Two floats hold up a small pool ROV, one along each top edge. Each must lift at least 2.8 N net in fresh water near the surface, and is taken down to 3 m.

The float sits on a fixed horizontal tube of 12 mm outside diameter. The tube is bare for 128 mm between two elbows of 26 mm outside, and the float can be threaded on before the second elbow is fitted. Pupils trim the vehicle by moving the float along the tube by hand, at least 10 mm either way from the middle, and it must then stay where it is put.

From the tube's axis there is 55 mm of room upward, and a propeller's tips pass 47 mm away on the inboard side. We need 300 a year, as cheaply as possible.

Pool noodle suits this: it is closed-cell polyethylene foam of about 30 kg/m³, already a tube, and it only has to be cut to length.

At 62 mm across, it reaches 31 mm from the axis and stays at least 16 mm clear of the propeller. A length of 104 mm leaves 24 mm of bare tube, or 12 mm of travel each way. Round the 12 mm tube the float displaces π/4 × (62² − 12²) × 104 = 302 cm³. Less its own 9 g, that lifts 2.87 N.

The bore is 10 mm, so the foam stretches over the tube and grips it. No clip or glue is needed, and a firm push still moves it. If the vehicle floats too high, 1 mm cut off the end takes away about 0.03 N.

Soft foam shrinks under pressure, so the lift at 3 m has to be tested.

The part in FreeCAD (millimetres):

```python
"""Float."""

import FreeCAD as App
import Part
from FreeCAD import Vector

FLOAT_D, FLOAT_L = 62, 104
FLOAT_BORE = 10  # the foam grips its rail

pipe = Part.makeCylinder(FLOAT_D / 2, FLOAT_L)
bore = Part.makeCylinder(FLOAT_BORE / 2, FLOAT_L)

result = pipe.cut(bore)
Part.show(result)
```
